This cover closes the belt room in the front of a robot's elbow and carries the last clamp of the arm's cable conduit. Positions are (left, up) from the elbow axis, in mm.

- Opening: 72 × 112, centred at (24, 103)
- M4 threads in the casting at (-19, 44), (66, 44), (66, 122) and (-19, 104)
- A 2 mm gasket lies beneath, squeezed to 1.7
- Above, a round flange of 90 radius centred at (0, 200) overhangs the face; it has a rebate 5 deep, cut in to radius 84. The gasket's upper edge, an arc of 83.7 radius, presses against the rebate's wall. No slit may remain there
- Conduit clamp: foot 30 × 22, one M6; seat centred at (-59, 78), 16.6 ahead of the cover's rear face, turned 40° to the left
- The conduit tugs with up to 50 N, 28 above that seat
- A motor pulley at (24, 101.4), 46.6 across, on a 14 mm shaft that stands out 2.5 ahead of it, must be visible through a port; its lid needs two M3 threads 28 apart
- IP54; 600 a year

One sheet can do both jobs, cover and clamp bracket, if an ear is bent from its edge. I laser-cut it from 3 mm S235, bend the ear by 40°, tap it, tumble it and powder-coat it with both M3 threads plugged.

The upper edge is an arc of 84.5 mm radius, so the sheet reaches 5.5 mm behind the flange's rim. Squeezed gasket and sheet make 4.7 mm, which the 5 mm rebate takes. While the cover slides in from below, the gasket is still 2 mm thick and the two fill all 5 mm, so this edge must be pressed down on the way. The sheet ends 0.5 mm short of the rebate's wall, and the gasket closes that slit. The other edges lie at least 10 mm outside the opening, with room for gasket and screws.

The ear is 46 mm wide. A 50 N tug at 28 mm height bends it with about 24 MPa beside the clamp's hole, which mild steel takes easily. Its 6.6 mm hole goes through to a nut, since 3 mm is thin for an M6 thread.

For the small M3 screws, 3 mm gives six turns, so the port's lid needs no nuts. The port itself is a 9 mm hole. On the motor's axis it would show only the end of the 14 mm shaft, so it sits 18 mm to the left, at (42, 101.4), midway between both M3 threads. There it looks onto the pulley's face from 13.5 to 22.5 mm off its axis, and the pulley reaches to 23.3 mm. The gasket lies behind this spot too, so I ask its designer for a 9 mm hole at (42, 101.4).

CAD program (build123d, mm):

```python
"""Elbow front cover."""

import math
from collections import namedtuple
from build123d import *

RISE = 200
LEAD_IN = 0.5
PITCH = {3: 0.5, 4: 0.7, 5: 0.8, 6: 1, 8: 1.25, 10: 1.5}
CLEAR = {3: 3.4, 4: 4.5, 5: 5.5, 6: 6.6, 8: 9, 10: 11}
CHIN_SLOPE = 25
A4_CENTRES = 101.5
A4_MOTOR_Y = 24
A4_MOTOR_Z = RISE - math.sqrt(A4_CENTRES**2 - A4_MOTOR_Y**2)
NOTCH_DEEP = 1.7
UP = (Align.CENTER, Align.CENTER, Align.MIN)
SIDES = {"+Z": Plane.XY, "-Z": Plane((0, 0, 0), (1, 0, 0), (0, 0, -1)), "-Y": Plane.XZ, "+Y": Plane((0, 0, 0), (1, 0, 0), (0, 1, 0)),
         "+X": Plane.YZ, "-X": Plane((0, 0, 0), (0, 1, 0), (-1, 0, 0)), "chin": Plane(Rot(0, CHIN_SLOPE, 0) * Plane.YZ.location)}


def facing(side, at=(0, 0, 0)):
    """The plane through a point whose normal looks to that side."""
    return Plane(tuple(at), SIDES[side].x_dir, SIDES[side].z_dir)


def polar(r, angle):
    return r * math.cos(math.radians(angle)), r * math.sin(math.radians(angle))


def spots(side, at, points):
    return [tuple(facing(side, at).from_local_coords((u, v, 0))) for u, v in points]


def corners(w, h):
    return [(-w / 2, -h / 2), (w / 2, -h / 2), (w / 2, h / 2), (-w / 2, h / 2)]


def outline(points):
    """A polygon; a third number rounds that corner."""
    if sum(a[0] * b[1] - a[1] * b[0] for a, b in zip(points, [*points[1:], points[0]])) < 0:
        points = points[::-1]
    with BuildSketch() as sketch:
        Polygon(*[p[:2] for p in points], align=None)
        for x, y, radius in (p for p in points if len(p) > 2):
            fillet(sketch.vertices().sort_by_distance((x, y, 0))[0], radius)
    return sketch.sketch


def turned(profile, plane=Plane.XY, arc=360):
    """A profile (radius, level) revolved about the plane's normal."""
    with BuildPart() as part:
        revolve(Plane(plane.origin, plane.x_dir, -plane.y_dir) * outline(profile), Axis(plane.origin, plane.z_dir), arc)
    return part.part


def tube_profile(bore, outside, start, end):
    return [(bore / 2, start), (outside / 2, start), (outside / 2, end), (bore / 2, end)]


Seat = namedtuple("Seat", "note side at d depth cored fit island lead cone", defaults=(0, False, 0, LEAD_IN, 90))  # a round face or bore with its floor at "at"; a fit has a lead-in at its mouth
Flat = namedtuple("Flat", "note side at size depth radius turn", defaults=(0, 0))  # a rectangle with its floor at "at"; without a radius it is open all round
Holes = namedtuple("Holes", "note side at points d depth kind through pitch point", defaults=("drill", False, 0, 140))  # mouths level with "at"; drill, tap, ream or flat
Undercut = namedtuple("Undercut", "note side at d width past")  # a groove or back face that begins at "at", reached past a bore or rim of that diameter
Notch = namedtuple("Notch", "note side at length turn stopped", defaults=(False,))  # a V of 90 degrees in the face at "at"; a stopped one ends in the cutter's cone


def ramp(radial, cone):
    """The length of a lead-in."""
    return radial / math.tan(math.radians(cone / 2))


def hole_profile(hole):
    """Half section of a hole. A thread is drawn at its major diameter, and its drill goes three pitches deeper."""
    r = hole.d / 2
    if hole.through or hole.kind == "flat":
        return tube_profile(0, hole.d, -hole.depth, 0)
    pitch = hole.pitch or PITCH.get(hole.d)
    core, more = {"tap": (r - (pitch or 0) / 2, 3 * (pitch or 0)), "ream": (r - 0.1, 1), "drill": (r, 0)}[hole.kind]
    step = [(core, -hole.depth), (core, -hole.depth - more)] if more else []
    return [(0, 0), (r, 0), (r, -hole.depth), *step, (0, -hole.depth - more - core / math.tan(math.radians(hole.point / 2)))]


def machine(cuts):
    """Takes the features out of the part that is being built."""
    for cut in cuts:
        plane = facing(cut.side, cut.at)
        if isinstance(cut, Seat):
            r = cut.d / 2
            mouth = [(r, cut.depth - ramp(cut.lead, cut.cone)), (r + cut.lead, cut.depth)] if cut.fit and cut.lead else [(r, cut.depth)]
            add(turned([(cut.island / 2, 0), (r, 0), *mouth, (cut.island / 2, cut.depth)], plane), mode=Mode.SUBTRACT)
        elif isinstance(cut, Flat):
            shape = outline([(*p, cut.radius) if cut.radius else p for p in corners(*cut.size)])
            extrude(plane * (Rot(0, 0, cut.turn) * shape), cut.depth, dir=plane.z_dir, mode=Mode.SUBTRACT)
        elif isinstance(cut, Holes):
            hole = turned(hole_profile(cut))
            add([facing(cut.side, p) * hole for p in spots(cut.side, cut.at, cut.points)], mode=Mode.SUBTRACT)
        elif isinstance(cut, Undercut):
            add(turned(tube_profile(*((0, cut.d) if cut.d > cut.past else (cut.d, cut.past + 2)), -cut.width, 0), plane), mode=Mode.SUBTRACT)
        elif isinstance(cut, Notch):
            vee = Plane.YZ * outline([(0, -NOTCH_DEEP), (2 * NOTCH_DEEP, NOTCH_DEEP), (-2 * NOTCH_DEEP, NOTCH_DEEP)])
            extrude(plane * (Rot(0, 0, cut.turn) * vee), cut.length / 2, both=True, mode=Mode.SUBTRACT)
            if cut.stopped:
                with Locations(plane * Pos(*polar(cut.length / 2, cut.turn), -NOTCH_DEEP)):
                    Cone(0, 2 * NOTCH_DEEP, 2 * NOTCH_DEEP, align=UP, mode=Mode.SUBTRACT)
        else:
            with BuildSketch() as way:
                with BuildLine(mode=Mode.PRIVATE):
                    arc = CenterArc((0, 0), cut.radius, cut.angles[0], cut.angles[1] - cut.angles[0])
                SlotArc(arc, cut.width)
            extrude(plane * way.sketch, cut.depth, dir=plane.z_dir, mode=Mode.SUBTRACT)


FRONT_COVER_HOLES = [(-19, 44), (66, 44), (66, 122), (-19, 104)]
FRONT_SHEET = 3
REBATE_R = 84
Sheet = namedtuple("Sheet", "thick rim holes windows drilled", defaults=((), ()))


def flat_pattern(sheet):
    with BuildSketch() as flat:
        add(outline(sheet.rim) if isinstance(sheet.rim, list) else sheet.rim)
        for points, d in sheet.holes:
            with Locations(*points):
                Circle(d / 2, mode=Mode.SUBTRACT)
        for window in sheet.windows:
            add(outline(window), mode=Mode.SUBTRACT)
    return flat.sketch


def make_sheet(sheet):
    with BuildPart() as part:
        extrude(flat_pattern(sheet), sheet.thick, dir=(0, 0, 1))
        machine(sheet.drilled)
    return part.part


EAR_FROM, EAR_MIDDLE, EAR_WIDE, EAR_BEND, EAR_LONG, EAR_HOLE = -42, 78, 46, 40, 34, 20  # the bent ear carries the conduit's last clamp
EAR = Pos(EAR_FROM, EAR_MIDDLE, 2 * FRONT_SHEET) * Rot(0, EAR_BEND, 0) * Pos(0, 0, -FRONT_SHEET)
SHAFT_PORT_AT, SHAFT_PORT, PORT_LID_HOLES = (A4_MOTOR_Y + 18, A4_MOTOR_Z), 9, [(-14, 0), (14, 0)]  # the port, beside the shaft's end, which would hide the pulley, and the threads for its lid


def front_outline(radius, *ear):
    """Its upper edge is an arc about the round flange's centre."""
    with BuildSketch() as sketch:
        add(outline([(-25, 37, 4), (72, 37, 4), (72, RISE), (-25, RISE), *ear]))
        with Locations((0, RISE)):
            Circle(radius, mode=Mode.SUBTRACT)
        fillet(sketch.vertices().sort_by(Axis.Y)[-2:], 1.5)
    return sketch.sketch


def front_cover(ear_end, *more_holes):
    low, high = EAR_MIDDLE - EAR_WIDE / 2, EAR_MIDDLE + EAR_WIDE / 2
    return Sheet(FRONT_SHEET, front_outline(REBATE_R + 0.5, (-25, high, 4), (ear_end, high), (ear_end, low), (-25, low, 4)), [(FRONT_COVER_HOLES, CLEAR[4]), ([SHAFT_PORT_AT], SHAFT_PORT), *more_holes],
                 drilled=[Holes("screws of the port's lid", "+Z", (*SHAFT_PORT_AT, FRONT_SHEET), PORT_LID_HOLES, 3, FRONT_SHEET, "tap", True)])


with BuildPart() as cover:
    add(make_sheet(front_cover(EAR_FROM)))
    revolve(cover.faces().sort_by(Axis.X)[0], Axis((EAR_FROM, 0, 2 * FRONT_SHEET), (0, 1, 0)), EAR_BEND)
    with Locations(EAR):
        Box(EAR_LONG, EAR_WIDE, FRONT_SHEET, align=(Align.MAX, Align.CENTER, Align.MAX))
        with Locations((-EAR_HOLE, 0)):
            Hole(CLEAR[6] / 2, FRONT_SHEET)

result = cover.part
```
